Design the driven member of a gear pump: it takes torque from a coupling and turns an equal idler at 32 mm centres.

Distances run from the middle of the gear's width, positive toward the coupling.

- The gears turn in 38.06 mm bores, between plates 37.88 mm apart. Plate holes are 22 mm.
- Bushes with 20 mm bores lie from 20.5 to 45.5 on both sides.
- A seal for a 20 mm shaft sits from 56 to 63 and is fitted over the shaft end.
- The coupling is a 16/32 pitch, 30 degree, 10-tooth spline. It engages the last 20 mm of the shaft, which ends at 99.75.

Sweep between 22.2 and 24.2 cm³ a turn. Peak torque is 90 N m, side load 12.8 kN a bush, oil pressure 210 bar, speed 600 to 3,000 rpm. It runs in hydraulic oil. Yearly need: 4,000.

Gear, journals and spline are one piece, so no key or press fit has to carry 90 N m. I turn it from 16MnCr5 bar, hob it, carburise it 0.6 mm deep and grind journals and gear sides.

Ten teeth of module 3 need a profile shift against undercut; 0.4 suits the 32 mm centres. With 38 mm tips and 37.8 mm width the pair sweeps 2π x 37.8 x (19² - 16² - 8.86²/12) = 23.4 cm³. Contact ratio is 10.34 / 8.86 = 1.17.

The journals are 19.96 mm, 0.04 under the bush bore. A 1 mm fillet joins them to the gear and just clears the plate's 22 mm hole.

Beyond the seal a 4 mm cone drops to the 17 mm spline, which leads the lip on. At the spline's 13.6 mm root, 90 N m gives 182 MPa in shear. Centre holes at both ends hold the part for grinding.

The part in FreeCAD (millimetres):

```python
"""Drive gear."""

import math

import FreeCAD as App
import Part
from FreeCAD import Vector

MODULE, TEETH, PRESSURE_ANGLE, SHIFT, BACKLASH = 3, 10, 20, 0.4, 0.1
GEAR_W = 37.8
TIP_CUT = 0.2
GEAR_D, ROOT_D = MODULE * (TEETH + 2 + 2 * SHIFT) - 2 * TIP_CUT, MODULE * (TEETH - 2.5 + 2 * SHIFT)
JOURNAL_D, JOURNAL_L, JOURNAL_LEAD = 19.96, 27.5, 1  # f7 in the bushes
JOURNAL_FILLET = 1  # ground in one line with journal and gear side, without a neck
SHAFT_OUT, SPLINE_L, SPLINE_LEAD, HOB_D = 31.75, 20.5, 1.8, 50
SPLINE_MODULE, SPLINE_TEETH, SPLINE_ANGLE, SPLINE_D, SPLINE_ROOT = 25.4 / 16, 10, 30, 17, 13.6
SPLINE_PLAY = 0.08  # off the tooth's thickness, so that it slides into the coupling
SHOULDER_IN, SHOULDER_L = 1.5, 4  # the cone that leads the seal on, from 66.5 to 70.5
CENTRE_D, CENTRE_PILOT, CENTRE_DEPTH = 5.6, 2.5, 6
BODY_L = 46
FRONT_L = 45
SHAFT_END = BODY_L / 2 + FRONT_L + SHAFT_OUT
SHOULDER_Z = BODY_L / 2 + FRONT_L - SHOULDER_IN

ORIGIN, Z_AXIS = Vector(0, 0, 0), Vector(0, 0, 1)


def tan(degrees):
    return math.tan(math.radians(degrees))


def polar(r, degrees):
    return Vector(r * math.cos(math.radians(degrees)), r * math.sin(math.radians(degrees)), 0)


def turned(line):
    """A solid of revolution about the z axis, from the radii and heights of its outline."""
    points = [Vector(r, 0, z) for r, z in line]
    return Part.Face(Part.makePolygon([*points, points[0]])).revolve(ORIGIN, Z_AXIS, 360)


def drilled(d, depth, angle=140):
    """A drilled hole along +z, with the drill's point."""
    return turned([(0, 0), (d / 2, 0), (d / 2, depth), (0, depth + d / 2 / tan(angle / 2))])


def spline(points):
    curve = Part.BSplineCurve()
    curve.interpolate(points)
    return curve.toShape()


def tooth_gap(module, teeth, angle, thickness, root_d, tip_d, z=0):
    """The gap between two involute teeth, on the x axis; thickness is the tooth's on the pitch circle."""
    pitch_r = module * teeth / 2
    base_r = pitch_r * math.cos(math.radians(angle))

    def flank(r):
        roll = lambda at: math.sqrt(max((at / base_r) ** 2 - 1, 0))
        involute = lambda at: roll(at) - math.atan(roll(at))
        return polar(r, math.degrees(math.pi / teeth - thickness / 2 / pitch_r - involute(pitch_r) + involute(r)))

    root, low = root_d / 2, max(base_r, root_d / 2 + 0.4 * module)
    points = [flank(low + (tip_d / 2 + 0.5 - low) * k / 6) for k in range(7)]
    foot = math.degrees(math.atan2(points[0].y, points[0].x))
    corner = Vector(tip_d, points[-1].y, 0)
    half = Part.Wire([
        spline([
            Vector(root, 0, 0),
            polar(root + 0.03 * (low - root), 0.5 * foot),
            polar(root + 0.3 * (low - root), 0.88 * foot),
            points[0],
        ]),  # root fillet
        spline(points),
        Part.LineSegment(points[-1], corner).toShape(),
        Part.LineSegment(corner, Vector(tip_d, 0, 0)).toShape(),
    ])
    other_half = half.mirror(ORIGIN, Vector(0, 1, 0))
    outline = Part.Wire([*half.Edges, *reversed(other_half.Edges)])
    return Part.Face(outline).translated(Vector(0, 0, z))


def journal_line():
    """Radius and height along a gear's side, from the gear's middle."""
    return [(GEAR_D / 2, GEAR_W / 2), (JOURNAL_D / 2, GEAR_W / 2)]


def stub_line():
    """The same for a short journal, to its end."""
    r, end = JOURNAL_D / 2, GEAR_W / 2 + JOURNAL_L
    return [*journal_line(), (r, end - JOURNAL_LEAD), (r - JOURNAL_LEAD, end)]


def nose_line():
    """The same for the drive gear's long end."""
    return [
        *journal_line(),
        (JOURNAL_D / 2, SHOULDER_Z),
        (SPLINE_D / 2, SHOULDER_Z + SHOULDER_L),
        (SPLINE_D / 2, SHAFT_END - SPLINE_LEAD),
        (SPLINE_D / 2 - SPLINE_LEAD, SHAFT_END),
    ]


def gear_on_shaft(front_line):
    thickness = MODULE * (math.pi / 2 + 2 * SHIFT * tan(PRESSURE_ANGLE)) - BACKLASH
    line = [*[(r, -z) for r, z in reversed(stub_line())], *front_line]
    gear = turned([(0, line[0][1]), *line, (0, line[-1][1])])
    corners = [
        e
        for e in gear.Edges
        if isinstance(e.Curve, Part.Circle)
        and math.dist((e.Curve.Radius, abs(e.Curve.Center.z)), front_line[1]) < 0.01
    ]
    gear = gear.makeFillet(JOURNAL_FILLET, corners)
    profile = tooth_gap(MODULE, TEETH, PRESSURE_ANGLE, thickness, ROOT_D, GEAR_D)
    gap = profile.extrude(Vector(0, 0, GEAR_W / 2)).fuse(profile.extrude(Vector(0, 0, -GEAR_W / 2)))
    for k in range(TEETH):
        gear = gear.cut(gap.rotated(ORIGIN, Z_AXIS, 360 / TEETH * k))
    return gear


def spline_gap(z):
    thickness = math.pi * SPLINE_MODULE / 2 - SPLINE_PLAY
    return tooth_gap(SPLINE_MODULE, SPLINE_TEETH, SPLINE_ANGLE, thickness, SPLINE_ROOT, JOURNAL_D, z)


start = SHAFT_END - SPLINE_L
hob_x = (SPLINE_ROOT + HOB_D) / 2
run_out = spline_gap(start).revolve(Vector(hob_x, 0, start), Vector(0, -1, 0), 40)
groove = spline_gap(start).extrude(Vector(0, 0, SPLINE_L)).fuse(run_out)

gear = gear_on_shaft(nose_line())
for k in range(SPLINE_TEETH):
    gear = gear.cut(groove.rotated(ORIGIN, Z_AXIS, 360 / SPLINE_TEETH * k))

centre = drilled(CENTRE_PILOT, CENTRE_DEPTH, 118).fuse(
    Part.makeCone(CENTRE_D / 2, 0, CENTRE_D / 2 / tan(30))
)
gear = gear.cut(centre.mirror(ORIGIN, Z_AXIS).translated(Vector(0, 0, SHAFT_END)))
gear = gear.cut(centre.translated(Vector(0, 0, -GEAR_W / 2 - JOURNAL_L)))

result = gear
Part.show(result)
```
